Design the shaft of a stepper motor with a magnetised rotor, 20,000 a year. Positions are from the motor's mounting face, positive to the rear.

- Output: 6.35 mm across, ending at −20.6 mm, with a flat 0.5 mm deep and at least 12 mm long.
- Two bearings, bore 10 mm, pressed on at 2 to 11 mm and 64 to 73 mm. The inner rings are 16.4 mm outside; nothing may touch the shields beyond them.
- Rotor cores and ring magnets, bores 13 and 13.1 mm, slide on from the rear and are glued between 12 and 63 mm. The cores' key tabs are 2.97 mm wide and reach in to 5.6 mm from the axis.
- The magnets are magnetised along the shaft, which must not short them.
- The cores are ground on the shaft, to run in a 0.055 mm air gap.
- Loads: 89 N across at the tip, 58 N along the axis, 1.62 N m.

A magnetic shaft would carry the magnets' field past the cores, so this one is stainless 303, which also machines freely. It is turned from bar, and its four seats are ground in one holding to run true to each other.

A 15.5 mm collar from 11 to 12 mm stops both the front bearing and the first core, and stays inside the 16.4 mm inner ring. The core seat is 12.97 mm, which leaves a thin glue gap. Its end at 64 mm is the rear bearing's shoulder. Reliefs 1.1 mm wide let the grinding wheel run out at these three shoulders.

The highest stress is where the 6.35 mm end meets the journal: about 80 MPa in bending and 32 MPa in torsion. A 0.6 mm fillet blends that corner instead of a groove. The keyway is 3 mm wide with its floor 5.3 mm from the axis, 0.3 mm clear of the tabs. The flat is 15 mm long and faces the same way.

CAD program (CadQuery, mm):

```python
"""Shaft."""

import cadquery as cq

SHAFT_D, SHAFT_OUT, SHAFT_ROOT_R = 6.35, 20.6, 0.6
FLAT_DEPTH = 0.5
FLAT_L = 15
TIP_CHAMFER = 0.5
LEAD_IN = 0.3
BELL_L = 12
BEARING_W = 9
FRONT_BEARING_AT = 2
SHEET_T = 0.5
STATOR_SHEETS = 102
CORE_SEAT_D, COLLAR_D, JOURNAL_D = 13, 15.5, 10.006  # journals k5
GLUE_GAP = 0.03  # on the diameter, off the shaft
KEY_W = 3
KEYWAY_FLOOR = 5.3
RELIEF_W, RELIEF_DEPTH = 1.1, 0.15  # run-out for the grinding wheel at the three inner shoulders
CENTRE_D, CENTRE_DEPTH = 3, 2.6  # 60 degree centre hole in the rear end
STACK_L = STATOR_SHEETS * SHEET_T
STACK_END_AT = BELL_L + STACK_L
COLLAR_AT = FRONT_BEARING_AT + BEARING_W
REAR_BEARING_AT = STACK_END_AT + 1
SHAFT_END_AT = REAR_BEARING_AT + BEARING_W

shaft_r = SHAFT_D / 2
journal_r = JOURNAL_D / 2
core_r = (CORE_SEAT_D - GLUE_GAP) / 2
collar_r = COLLAR_D / 2

shaft = (
    cq.Workplane("XZ")
    .moveTo(0, -SHAFT_OUT)
    .lineTo(shaft_r - TIP_CHAMFER, -SHAFT_OUT)
    .lineTo(shaft_r, -SHAFT_OUT + TIP_CHAMFER)
    .lineTo(shaft_r, FRONT_BEARING_AT - SHAFT_ROOT_R)
    .tangentArcPoint((shaft_r + SHAFT_ROOT_R, FRONT_BEARING_AT), relative=False)
    .lineTo(journal_r - LEAD_IN, FRONT_BEARING_AT)
    .lineTo(journal_r, FRONT_BEARING_AT + LEAD_IN)
    .lineTo(journal_r, COLLAR_AT - RELIEF_W)
    .lineTo(journal_r - RELIEF_DEPTH, COLLAR_AT - RELIEF_W)
    .lineTo(journal_r - RELIEF_DEPTH, COLLAR_AT)
    .lineTo(collar_r, COLLAR_AT)
    .lineTo(collar_r, BELL_L)
    .lineTo(core_r - RELIEF_DEPTH, BELL_L)
    .lineTo(core_r - RELIEF_DEPTH, BELL_L + RELIEF_W)
    .lineTo(core_r, BELL_L + RELIEF_W)
    .lineTo(core_r, REAR_BEARING_AT - LEAD_IN)
    .lineTo(core_r - LEAD_IN, REAR_BEARING_AT)
    .lineTo(journal_r - RELIEF_DEPTH, REAR_BEARING_AT)
    .lineTo(journal_r - RELIEF_DEPTH, REAR_BEARING_AT + RELIEF_W)
    .lineTo(journal_r, REAR_BEARING_AT + RELIEF_W)
    .lineTo(journal_r, SHAFT_END_AT - LEAD_IN)
    .lineTo(journal_r - LEAD_IN, SHAFT_END_AT)
    .lineTo(CENTRE_D / 2, SHAFT_END_AT)
    .lineTo(0, SHAFT_END_AT - CENTRE_DEPTH)
    .close()
    .revolve(360, (0, 0), (0, 1))
)

flat = (
    cq.Workplane("XY")
    .box(SHAFT_D, SHAFT_D, FLAT_L, centered=(False, True, False))
    .translate((shaft_r - FLAT_DEPTH, 0, -SHAFT_OUT))
)
# the keyway clocks the four cores
keyway = (
    cq.Workplane("XY")
    .box(COLLAR_D, KEY_W, SHAFT_END_AT, centered=(False, True, False))
    .translate((KEYWAY_FLOOR, 0, 0))
)

result = shaft.cut(flat).cut(keyway)
```
